- Lower magnetic bridge between the three legs of a 60 Hz transformer core. Peak flux is 15.0 mWb, at 1.5 T or less.
- Datum: the yoke's underside and the middle leg's axis.
- Legs are 90 mm wide and 120 mm deep, at x = -200, 0 and 200. The windows between them start 90 mm up.
- Outer legs end in 45° cuts, the middle leg in a 90° point. Their sheets stand in pairs, 5 mm high and 5 mm low by turns.
- Clamps press front and rear through 490 x 90 mm liners. Their M12 bolts pass at x = ±262 and pull 6.25 kN each.
- Two packers, 50 mm wide, support it at x = ±200 under a 166 kg core.
- Offices are next door, so hum and iron loss matter. The finished core is dipped in varnish and baked.
- Yearly need: 1,500.

An outer leg's whole flux turns into the yoke, so the yoke needs the same section as the leg. At 90 x 120 mm and 95% steel, 0.0150 / (0.090 x 0.120 x 0.95) gives 1.46 T.

Grain-oriented steel carries flux well only along its grain. The ends are therefore mitred at 45°, and flux leaves the grain direction only close to the joint. A V notch receives the middle leg in the same way.

If all the joints lay in one plane, the flux would have to cross an air gap there. So pairs of sheets alternate: one is 500 mm long with a notch 40 mm deep, the next 480 mm with a notch 50 mm deep. Each gap then has solid steel beside it, over a 10 mm lap.

There are no bolt holes to crowd the flux: the longest sheet ends at x = 250, 6 mm short of the clamp bolts. Strips are sheared, stacked and bonded by varnish.

CAD program (FreeCAD, mm):

```python
"""Bottom yoke."""

import FreeCAD as App
import Part
from FreeCAD import Vector

LEG = 90
STACK = 120
LEG_PITCH = 200
CORE_W = 2 * LEG_PITCH + LEG
LAP, PACKETS = 10, 15  # the legs' sheets lie high and low by turns, so that every mitre is lapped


def yoke_sheet(s):
    x, notch = CORE_W / 2 + s, LEG / 2 - s
    return (-x, 0), (x, 0), (x - LEG, LEG), (notch, LEG), (0, LEG - notch), (-notch, LEG), (LEG - x, LEG)


sheet = yoke_sheet

stack = []  # the laps change every two sheets, drawn as thicker packets
for k in range(PACKETS):
    y = STACK / 2 - k * STACK / PACKETS
    points = [Vector(x, y, z) for x, z in sheet((-1) ** k * LAP / 2)]
    profile = Part.Face(Part.makePolygon(points + points[:1]))
    stack.append(profile.extrude(Vector(0, -STACK / PACKETS, 0)))

result = stack[0].multiFuse(stack[1:]).removeSplitter()
Part.show(result)
```
